This piece closes the back of a removable dressing mirror and holds its glass against a 3 mm brass frame. 40 a year.

Origin at the frame's middle, x along it, depths from the frame's rear face. The frame's sides run at y = ±100.5 mm. Its square end is at x = 205.5; from x = -133 the other end arches through (-197, ±54) to (-205.5, 0). The glass is 2 mm thick with 0.5 mm card on both faces. It spans x = -178 to 189.5 and y = ±84.5, with 36 mm corners at the arched end and 8 mm at the other, and needs 1 mm of room all round.

Six bosses on the frame, 6 mm across, 6 mm long and tapped M3, stand at (-188, ±40), (10, ±92.5) and (196, ±91). Velvet 1 mm thick will wrap the rear and the edge, and must not show past the frame. Covered, it rests on felt at 10 mm. The whole mirror weighs 1.2 kg and is handled daily in dry or damp rooms.

The back must stay flat through damp and dry seasons, or it would press on the glass, so it is plywood, 9 mm thick. With its velvet it fills the 10 mm between frame and felt.

Its outline is the frame's, drawn in by 1 mm all round, so that the wrapped velvet ends level with the brass.

A bed 3 mm deep takes the glass and both cards, with 1 mm of room at the edge, and leaves 6 mm of plywood behind. The bed and the six boss holes are routed and drilled from the same side, which keeps them true to each other.

The boss holes are 7 mm across, for 0.5 mm of play, and 6 mm deep. At the long sides they leave 3.5 mm of wood both towards the bed and towards the edge. M3 countersunk screws come in from the rear through the last 3 mm and pull the frame down. Their heads are flush, so nothing shows through the velvet.

The part in FreeCAD (millimetres):

```python
"""Mirror back."""

import math

import FreeCAD as App
import Part
from FreeCAD import Vector

BOTH = (1, -1)
HALF_W = 220
HALF_D = 115
WALL = 13
IN_X = HALF_W - WALL
IN_Y = HALF_D - WALL
PLY = 9
CLOTH = 1
SIGHT_END = 186
SIGHT_HALF = 81
FRAME_END, FRAME_HALF = IN_X - CLOTH - 0.5, IN_Y - CLOTH - 0.5  # half the frame's length and width
ARCH = [(-133, FRAME_HALF), (-197, 54), (-FRAME_END, 0)]
GLASS_T = 2
CARD_T = 0.5
GLASS_LAP = 3.5
BOSS_D = 6
BOSSES = [(x, y * s) for x, y in ((-188, 40), (10, 92.5), (196, 91)) for s in BOTH]


def arched(arcs, end, inset=0):
    (x0, y0), (x1, y1), crown = arcs
    # the shoulder arc leaves the straight edge at a tangent
    run, drop = x0 - x1, y0 - y1
    radius = (run**2 + drop**2) / (2 * drop)
    half_sweep = math.atan2(drop, run)
    mid_x = x0 - radius * math.sin(half_sweep)
    mid_y = y0 - radius * (1 - math.cos(half_sweep))
    outline = [
        Part.LineSegment(Vector(end, y0, 0), Vector(x0, y0, 0)),
        Part.Arc(Vector(x0, y0, 0), Vector(mid_x, mid_y, 0), Vector(x1, y1, 0)),
        Part.Arc(Vector(x1, y1, 0), Vector(*crown, 0), Vector(x1, -y1, 0)),
        Part.Arc(Vector(x1, -y1, 0), Vector(mid_x, -mid_y, 0), Vector(x0, -y0, 0)),
        Part.LineSegment(Vector(x0, -y0, 0), Vector(end, -y0, 0)),
        Part.LineSegment(Vector(end, -y0, 0), Vector(end, y0, 0)),
    ]
    face = Part.Face(Part.Wire([curve.toShape() for curve in outline]))
    return face.makeOffset2D(-inset) if inset else face


def upright_edges(shape, x):
    """The edges along z that stand at x."""
    edges = []
    for edge in shape.Edges:
        a, b = edge.Vertexes[0].Point, edge.Vertexes[-1].Point
        if abs(a.x - x) < 1e-4 and abs(b.x - x) < 1e-4 and abs(a.z - b.z) > 1e-4:
            edges.append(edge)
    return edges


def pane(depth, grow=0):
    """The mirror glass, face up at z = 0."""
    half = SIGHT_HALF + GLASS_LAP + grow
    x0, x1 = -178 - grow, SIGHT_END + GLASS_LAP + grow
    glass = Part.makeBox(x1 - x0, 2 * half, depth, Vector(x0, -half, -depth))
    glass = glass.makeFillet(36, upright_edges(glass, x0))
    return glass.makeFillet(8, upright_edges(glass, x1))


back = arched(ARCH, FRAME_END, CLOTH).extrude(Vector(0, 0, -PLY))
back = back.cut(pane(GLASS_T + 2 * CARD_T, 1))
for x, y in BOSSES:
    back = back.cut(Part.makeCylinder((BOSS_D + 1) / 2, BOSS_D, Vector(x, y, -BOSS_D)))
    # ISO 10642 M3
    screw = Part.makeCylinder(3.4 / 2, PLY + 2, Vector(x, y, -PLY - 1))
    head = Part.makeCone(6.72 / 2, 0, 6.72 / 2, Vector(x, y, -PLY))
    back = back.cut(screw).cut(head)

result = back
Part.show(result)
```
